A see-through sheet closes the floor, and another the roof, of a dry-storage cabinet built from aluminium members. The members' inner faces stand 264 mm apart across and 312 mm apart front to back, with channels 10 mm deep reaching inwards from them. A soft seal lines each channel, with a 1 mm wall at its bottom and opposed ribs that stand 2.2 mm apart when free. On the floor rests a gel tray weighing up to 13.5 N, and the bench is 6 mm below the sheet. The cabinet goes from 20 °C to anywhere between -20 and +70 °C. Production takes 6,000 sheets a year.

Acrylic sheet is clear and can be laser-cut to a plain rectangle, so no mould is needed.

The sheet is 260 x 308 mm. That leaves 2 mm to the member at each edge: 1 mm for the seal's wall and 1 mm to grow. Over 50 K the long side outgrows aluminium by 308 x 47e-6 x 50 = 0.72 mm, or 0.36 mm an edge, so it never jams. It still sits 8 mm deep in the channel.

At 3 mm thick it presses each seal rib back by 0.4 mm. Under the tray's 13.5 N it sags about 0.5 mm, well short of the bench. There are no holes or notches, since the seal holds it all round and any hole would have to be sealed.

The part in FreeCAD (millimetres):

```python
"""Deck pane."""

import FreeCAD as App
import Part
from FreeCAD import Vector

WIDTH = 304
DEPTH = 375
TUBE = 20
DOOR_GAP = 3
SPAN_X = WIDTH - 2 * TUBE
SPAN_Y = DEPTH - DOOR_GAP - 3 * TUBE
PANE, PANE_ROOM = 3, 1  # thickness, and room for heat at each edge
SEAL_WALL = 1
span_u = SPAN_X
span_v = SPAN_Y

pane_u = span_u - 2 * (SEAL_WALL + PANE_ROOM)
pane_v = span_v - 2 * (SEAL_WALL + PANE_ROOM)
pane = Part.makeBox(pane_u, pane_v, PANE, Vector(-pane_u / 2, -pane_v / 2, -PANE / 2))

result = pane
Part.show(result)
```
